- Front panel marking for an air bar: names the controls and lamps and gives the ratings.
- Sits on a flat plastic wall. Datum: the bar's mid-length (x) and the housing's underside (z).
- Free wall: x from −160 to 160, z from 11, where a metal strip shows, to 47, where the removable top rail begins.
- Push button, 4.2 mm, at x −123; infrared window, 4.2 mm, at x −110.5; lamps, 3.2 mm, at x −100.5, −92.5, −84.5 and −76.5. All are at z 24.5 and stand proud of the wall.
- The button moves 0.75 mm inward and must not catch.
- Wiped regularly; 0 to 50 °C.
- Placed by hand, 5,000 a year.

The marking has to survive wiping and lie flat round six raised plugs. Self-adhesive polycarbonate film, 0.25 mm thick, does both, and a steel-rule die cuts outline and holes in one stroke, so they always match.

The label is 130 × 33 mm. Its top edge follows the housing's seam, which gives the hand a line to place it by and leaves the rail free to come off. The lower edge stays 3 mm above the metal strip.

The holes are 5.8 mm for button and window and 4.8 mm for the lamps. That leaves 0.8 mm all round each plug, so a label stuck on slightly off still clears the button. Corners have a 2.5 mm radius, since square ones lift first when wiped.

CAD program (CadQuery, mm):

```python
"""Label, drawn flat about its own centre, with its back at z = 0 and the bar's height along Y.

SEAM, PANEL_Z and LABEL_Z are heights on the bar, counted from 6.5 mm below the housing's underside.
"""

import cadquery as cq

SEAM = 53.5
CLEAR_D = 3.4
LABEL_L, LABEL_H, LABEL_R, LABEL_T, LABEL_X = 130, 33, 2.5, 0.25, -85
LABEL_Z = SEAM - LABEL_H / 2
PANEL_Z, BUTTON_X, WINDOW_X = 31, -123, -110.5
LAMP_X = [-100.5 + 8 * i for i in range(4)]
LENS_D, BUTTON_D = CLEAR_D, 4.4  # holes in the wall
PANEL_HOLES = [(BUTTON_X, BUTTON_D), (WINDOW_X, BUTTON_D)] + [(x, LENS_D) for x in LAMP_X]
LABEL_HOLES = [(x - LABEL_X, PANEL_Z - LABEL_Z, d + 1.4) for x, d in PANEL_HOLES]

label = (
    cq.Workplane("XY")
    .box(LABEL_L, LABEL_H, LABEL_T, centered=(True, True, False))
    .edges("|Z")
    .fillet(LABEL_R)
)
for x, y, d in LABEL_HOLES:
    label = label.faces(">Z").workplane(origin=(x, y, 0)).hole(d)

result = label
```
